The moving top of a microscope's stage; slides lie on it at z = 17. Datum: optical axis, underside of the fixed bed; x rearward, y left.
- Bed: 87 wide, 6 thick. The plate moves 41 forward and 12 back on 2.5 mm balls at y = ±43.9, z = 3.4, each between pairs of 1 mm wires. The left outer pair sits in an adjustable rail, 120 x 9.5.
- Travel stop: 3 mm screw in the bed at (0, 31), up to z = 10.
- Cross carriage: x = 61.2 to 74.7, underside z = 11.5, balls at x = 60.8 and 75.1, z = 14.3. An adjustable rail stands behind x = 75.5. Its rack hangs to z = 8.5, x = 61.2 to 67.8. A stop screw stands at (70.5, -56).
- Condenser: 30 mm wide below z = 9, narrowing to 19 at z = 16.8.
- Control post: 9.97 mm at (57.5, -56.5), up to z = 8.3, with a 9.5 mm pinion turning above it up to z = 11.3. Under the plate a 15.4 mm pinion turns round it, up to z = 0.5.
- Millimetre scale on the right edge, read against a vernier fixed to the bed: its face is at y = -70.5, its marks at x = -23.5 to -14.5.
- The stand's column begins at x = 94.5, behind the middle of the plate.
- Load 5 N; ethanol. 5,000 a year.

Most of this plate is hollow and only its ways need accuracy, so I die-cast it in aluminium and mill what matters. Pockets from below leave a 3.5 mm skin under the slide.

The bed's channel is milled to a half width of 44.3 and a roof at 6.5, which is 0.5 above the bed. Wire grooves are 3.5 wide with floors 1.72 from the balls' centres, so a ball touches both wires of a pair. The right fore-and-aft row and the front cross row run in the plate itself. Opposite them are open seats, where separate rails can be pushed against the balls and then screwed down. The left seat's round front end misses that rail's outer front corner, which is 6.7 from the arc's centre against a radius of 6. Alone it would leave a speck of cast roof there, 0.4 proud, and the rail couldn't lie flat. So a small cast pocket takes in the corner and reaches 0.9 beyond the rail's end, and the rail keeps its square corners.

The condenser's slot is 27 wide at the top. At the skin's underside the cone measures 24, so it passes through the whole travel. A 4 mm groove meets the bed's stop screw at both ends.

A 10 mm hole takes the control post, with an M3 set screw from the side. The rack has its own groove, its floor 0.3 below the rack. The scale's 64 ticks are milled.

The part in build123d (millimetres):

```python
"""Stage plate."""

from functools import cache
from math import radians, tan
from build123d import *

class Bore:
    """A hole from a point, along way."""
    def __init__(self, at, way, d, depth, kind):
        self.at, self.way, self.d, self.depth, self.kind = at, way, d, depth, kind

UP = (0, 0, 1)
DOWN = (0, 0, -1)
LEFT = (0, 1, 0)
SIDES = (1, -1)
ON_Z = (Align.CENTER, Align.CENTER, Align.MIN)
CUT = Mode.SUBTRACT
RMS = 20.32
PITCH = {1.6: 0.35, 2: 0.4, 2.5: 0.45, 3: 0.5, 4: 0.7, 5: 0.8, RMS: 0.706, 28: 1}
STOCK = 0.4
TICK_DEPTH = 0.15
STAGE_FRONT = -50
STAGE_REAR = 82
STAGE_HALF = 70
STAGE_R = 7
STAGE_LOW = 0.8
STAGE_TOP = 17
STAGE_SKIN = 13.5
BED_HALF = 43.5
BED_ROOF = 6.5
FORE = 41
AFT = 12
OPENING_W = 27
STOP_Y = 31
STOP_W = 4
FORE_STOP_Z = 10.4
CROSS_FRONT = 61.2
CROSS_REAR = 74.7
CROSS_SEAT = 11.2
CROSS_FLOOR = 11.5
RACE_W = 3.5
RACE_FLOOR = 1.72
RACE_GAP = 0.8
FORE_RACE_Z = 3.4
CROSS_RACE_Z = 14.3
FORE_CAGE_X = 15
WAY_HALF = BED_HALF + RACE_GAP
WAY_FRONT = CROSS_FRONT - RACE_GAP
SIDE_RAIL_W, SIDE_RAIL_SEAT, SIDE_RAIL_SCREWS = 9.5, (-40.3, 71.5, 12), [(x, 49.6) for x in (-30, 12, 54)]  # the seat: x of its end arcs' centres, width
REAR_RAIL_SCREWS = [(79.2, 29 * k) for k in range(-2, 3)]
RACK_GROOVE, CROSS_STOP = (WAY_FRONT + 4, 8, 8.2), (70.5, -56, 5)  # x, width, floor; the stop screw's seat
STAGE_POCKETS = {STAGE_SKIN: [(-46, 57.5, -41.3, 27), (-46, 57, 35, 46.9), (-46, -16, 20, 38), (45, 57, 20, 38), (-12, 41, 29.2, 32.8), (-45, 56, 52.3, 66), (-45, 50.5, -66, -47.3), (46, 54.5, -66, -62),
                                (-46.2, -41, 51, 57)],  # the last clears the side rail's outer front corner, which the seat's round end misses
                 11: [(48, 59.5, -49.9, -46.9)], BED_ROOF - STOCK: [(-46.8, 78, 40, 65)],
                 CROSS_STOP[2]: [(65, 78, -65, -47.3), (57, 70, -49.6, -47.6)]}  # by their roof: from x, to x, from y, to y
CONTROL_X, CONTROL_Y = 57.5, -56.5
FORE_SCALE = (-35.5, 1, 64)
FORE_TICKS = Pos(0, 0.3 - STAGE_HALF, STAGE_TOP)
FORE_RACES = [Pos(FORE_CAGE_X, s * (BED_HALF + RACE_GAP / 2), FORE_RACE_Z) * Rot(90 - s * 90, 0, 0) for s in SIDES]  # left, right
CROSS_RACES = [Pos(x - s * RACE_GAP / 2, 0, CROSS_RACE_Z) * Rot(0, 0, 90) * Rot(90 - s * 90, 0, 0) for s, x in zip(SIDES, (CROSS_FRONT, CROSS_REAR))]  # front, rear
STAGE_HOLES = [Bore((CONTROL_X, CONTROL_Y, STAGE_LOW), UP, 10, CROSS_FLOOR - STAGE_LOW, "flat"), Bore(CROSS_STOP, UP, 3, CROSS_SEAT + STOCK - CROSS_STOP[2], "tap"),
               *(Bore((*p, BED_ROOF), UP, 3, 6.5, "tap blind") for p in SIDE_RAIL_SCREWS), *(Bore((*p, CROSS_SEAT), DOWN, 2, 5.2, "tap blind") for p in REAR_RAIL_SCREWS),
               Bore((CONTROL_X, -STAGE_HALF, 4.5), LEFT, 3, 9, "tap")]


def outline(points):
    """A face from corners (x, y), arcs (x, y on the way, x, y at the end) and tangent arcs (any label, x, y)."""
    edges = []
    for a, b in zip(points, [*points[1:], points[0]]):
        if len(b) == 4:
            edges.append(Edge.make_three_point_arc(a[-2:], b[:2], b[2:]))
        elif len(b) == 3:
            edges.append(Edge.make_tangent_arc(a[-2:], edges[-1] % 1, b[1:]))
        elif a[-2:] != b:
            edges.append(Edge.make_line(a[-2:], b))
    face = Face(Wire(edges))
    return face if face.normal_at().Z > 0 else -face


def rounded(corners):
    """A face from corners (x, y, radius)."""
    with BuildSketch() as sketch:
        add(outline([c[:2] for c in corners]))
        for x, y, r in corners:
            if r:
                fillet(sketch.vertices().sort_by_distance((x, y, 0))[0], r)
    return sketch.face()


def prism(face, plane, depth, taper=0):
    with BuildPart() as part:
        extrude(face, depth)
        if taper:
            draft(part.faces().sort_by(Axis.Z)[1:-1], Plane.XY, taper if depth > 0 else -taper)
    return plane * part.part


def spun(points):
    """A solid about z from an outline of (radius, z)."""
    with BuildPart() as part:
        revolve(Plane.XZ * outline(points), Axis.Z)
    return part.part


def peg(at, way, d, length, taper=1):
    """A boss or core pin, d at its tip, that widens along way."""
    return Solid.make_cone(d / 2, d / 2 + length * tan(radians(taper)), length, Plane(at, z_dir=way))


def slab(x0, x1, y0, y1, z0, z1):
    return Solid.make_box(x1 - x0, y1 - y0, z1 - z0, Plane((x0, y0, z0)))


def drill_size(hole):
    if hole.kind.startswith("tap"):
        return round((hole.d - PITCH[hole.d]) * 20) / 20
    return round(hole.d - 0.2, 1) if hole.kind.startswith("ream") else hole.d


def drill_depth(hole):
    return hole.depth + (3 * PITCH[hole.d] if hole.kind == "tap blind" else 0)


def bored(holes):
    cutters = []
    for hole in holes:
        r, core, deep = hole.d / 2, drill_size(hole) / 2, drill_depth(hole)
        wall = [] if hole.kind == "sink" else [(r, hole.depth)]
        floor = [(core, hole.depth), (core, deep), (0, deep + 0.6 * core)] if hole.kind.endswith("blind") else [(0, hole.depth)]
        cutters.append(Plane(hole.at, z_dir=hole.way) * spun([(0, 0), (r, 0), *wall, *floor]))
    return cutters


def tick_length(k):
    return 3.5 if k % 5 == 0 else 2.2


def ticks(scale, place):
    """Vee grooves that start on the x axis and run toward +y."""
    first, pitch, count = scale
    vee = Plane.XZ * outline([(0, -TICK_DEPTH), (TICK_DEPTH, 0), (-TICK_DEPTH, 0)])
    return [place * Solid.extrude(Pos(first + k * pitch, 0) * vee, (0, tick_length(k), 0)) for k in range(count)]


def race_grooves(races):
    return [race * slab(-100, 100, -RACE_FLOOR, RACE_FLOOR, -RACE_W / 2, RACE_W / 2) for race in races]


def oblong(x0, x1, y0, y1, r):
    return rounded([(x0, y0, r), (x1, y0, r), (x1, y1, r), (x0, y1, r)])


def stage_channel():
    """The cast channel for the bed."""
    return prism(outline([(-44, 0), (44, 0), (43.7, BED_ROOF - STOCK), (-43.7, BED_ROOF - STOCK)]), Plane.YZ.offset(STAGE_FRONT - 50), 250)


@cache
def stage_casting():
    with BuildPart() as casting:
        add(prism(oblong(STAGE_FRONT, STAGE_REAR, -STAGE_HALF, STAGE_HALF, STAGE_R), Plane.XY.offset(STAGE_LOW), STAGE_TOP + STOCK - STAGE_LOW, 1.2))
        add(stage_channel(), mode=CUT)
        add([prism(oblong(*p, 1), Plane.XY.offset(STAGE_LOW), roof - STAGE_LOW, 3) for roof, plans in STAGE_POCKETS.items() for p in plans], mode=CUT)
        add(prism(oblong(WAY_FRONT + 0.3, 100, -80, 80, 2), Plane.XY.offset(STAGE_TOP + STOCK), CROSS_SEAT - STAGE_TOP, 3), mode=CUT)
        add(peg((CONTROL_X, CONTROL_Y, 10.6), DOWN, 8.2, 10, 3), mode=CUT)
        with BuildSketch(Plane.XY.offset(STAGE_SKIN)):
            SlotCenterPoint(((FORE - AFT) / 2, 0), (FORE, 0), OPENING_W + 0.4)
        extrude(amount=4, taper=3, mode=CUT)
    return casting.part


with BuildPart() as plate:
    add(stage_casting())
    split(bisect_by=Plane.XY.offset(STAGE_TOP), keep=Keep.BOTTOM)
    add([slab(-100, 100, -WAY_HALF, WAY_HALF, 0, BED_ROOF), slab(WAY_FRONT, 100, -100, 100, CROSS_SEAT, STAGE_TOP)], mode=CUT)
    with BuildSketch():  # the side rail's seat
        (x0, x1, width), y = SIDE_RAIL_SEAT, WAY_HALF + SIDE_RAIL_W / 2
        SlotCenterPoint(((x0 + x1) / 2, y), (x1, y), width)
    extrude(amount=BED_ROOF, mode=CUT)
    add(race_grooves(FORE_RACES + CROSS_RACES[:1]), mode=CUT)
    with Locations((RACK_GROOVE[0], 0, RACK_GROOVE[2])):
        Box(RACK_GROOVE[1], 200, 4, align=ON_Z, mode=CUT)
    with BuildSketch():  # the stop screw's groove
        SlotCenterPoint(((FORE - AFT) / 2, STOP_Y), (FORE - 0.5, STOP_Y), STOP_W)
    extrude(amount=FORE_STOP_Z, mode=CUT)
    add(bored(STAGE_HOLES), mode=CUT)
    add(ticks(FORE_SCALE, FORE_TICKS), mode=CUT)

result = plate.part
```
